Under the middle of each face of a puzzle cube lie the adjusters, and players open this cover to reach them. Heights are from the cube's middle, along the face's axis.

- The cup below is 18.4 mm square with 6.5 mm corner radii, and its rim is at 26.6 mm. Inside it is 16.4 mm square with 5.5 mm corners at the rim, and narrows downward by 0.7° a side.
- Two opposite corners of the cup have windows 2.8 mm wide, from 19.7 to 21.9 mm. Above them, in the rim, are nail grooves 4.8 mm wide and 0.6 mm high.
- The adjusters reach up to 26.6 mm within 5.8 mm of the axis, and to 24 mm within 6.5 mm.
- The outer face is at 27.9 mm and takes a round sticker of 16.4 mm.
- The cover must stay on in fast play, yet come off with a fingernail, many times over.
- Neighbouring blocks slide past 0.2 mm away.

Quantity: 1.2 million a year.

A nail has to open it, so the latches are ramped both ways. Two blades 2.4 mm wide reach down into the corner windows. They are 0.7 mm thick at the tip and, with draft, 0.86 mm at the rim. Each has a 0.4 mm barb with a long ramp for closing and a 45° ramp for opening. The barb is flat across and the cup's corner is round, so the barb's ends meet the wall first and bend the blade about 0.27 mm over 5.1 mm. At the blade's mean thickness of 0.8 mm that is a strain of 1.5 × 0.8 × 0.27/5.1² = 1.2 %. ABS yields at about 2.5 %, and for frequent opening should stay near half of it. A 0.6 mm barb on a 1 mm blade would bend it 0.47 mm over 5.3 mm, a strain of 1.5 × 1 × 0.47/5.3² = 2.5 %, and would not last. The thinner blade still presses with 2300 × 2.4 × 0.8³ × 0.27/(4 × 5.1³) = 1.4 N, so on their 45° ramps the two hold the cover with nearly 3 N before friction, over 600 times its weight of 0.4 g.

A collar 1.2 mm deep fits the cup with 0.1 mm a side, so the blades only hold and do not locate. It is left open at the latches and nail grooves.

The outline follows the cup. The band at the side is 1.3 mm high, and the roof is thinned to 1.0 mm, which clears the adjusters by 0.3 mm. The top edge is rounded to 1 mm and leaves a flat 16.4 mm across for the sticker.

It is moulded in ABS, with two slides for the barbs.

CAD program (CadQuery, mm):

```python
"""Centre cap."""

import math

import cadquery as cq

SIZE = 56
FILM = 0.1  # sticker
CAP = 1.3  # purple band at the side of a block
ROUND = 1  # edges of the caps
MID = 9.2  # half the width of the middle layer
PLAY = 0.2  # between pieces that slide
CENTRE_R = 6.5  # corners of a centre
WALL = 1
DRAFT = 0.7
FACE = SIZE / 2 - FILM
RIM = FACE - CAP  # where the caps sit on the bodies
COLLAR_H = 1.2
NAIL_W = 4.8
LATCH_R, LATCH_W, LATCH_END, LATCH_BARB, LATCH_H = 9, 2.4, 20, 0.4, 2
LATCH_T = 0.7  # at the tip; draft makes it 0.8 on average, which spares the ABS

# its barb is ramped both ways, so that a nail lifts the cap
length = FACE - WALL - LATCH_END
spread = 2 * length * math.tan(math.radians(DRAFT))
crest = LATCH_H - LATCH_BARB
barb = (
    cq.Workplane("XZ", origin=(LATCH_R, 0, LATCH_END))
    .polyline([(0, 0), (LATCH_BARB, crest - PLAY), (LATCH_BARB, crest), (0, LATCH_H), (-PLAY, crest)])
    .close()
    .extrude(LATCH_W / 2, both=True)
)
latch = (
    cq.Workplane("XY", origin=(LATCH_R - LATCH_T / 2, 0, LATCH_END))
    .rect(LATCH_T, LATCH_W)
    .workplane(offset=length)
    .rect(LATCH_T + spread, LATCH_W + spread)
    .loft()
    .union(barb)
)

cap = (
    cq.Workplane("XY", origin=(0, 0, RIM))
    .box(2 * MID, 2 * MID, CAP, centered=(True, True, False))
    .edges("|Z")
    .fillet(CENTRE_R)
    .faces(">Z")
    .edges()
    .fillet(ROUND)
)

# locating collar, open at the latches
base = cq.Workplane("XY", origin=(0, 0, RIM - COLLAR_H))
inset = WALL + PLAY / 2
collar = (
    base.box(2 * (MID - inset), 2 * (MID - inset), COLLAR_H, centered=(True, True, False))
    .edges("|Z")
    .fillet(CENTRE_R - inset)
)
inset = 2 * WALL + PLAY
pocket = (
    base.box(2 * (MID - inset), 2 * (MID - inset), COLLAR_H + CAP - WALL, centered=(True, True, False))
    .edges("|Z")
    .fillet(CENTRE_R - inset)
)
opening = base.box(3 * MID, NAIL_W, COLLAR_H, centered=(True, True, False)).rotate((0, 0, 0), (0, 0, 1), 45)
cap = cap.union(collar).cut(pocket).cut(opening)

for angle in (45, 225):
    cap = cap.union(latch.rotate((0, 0, 0), (0, 0, 1), angle))

result = cap
```
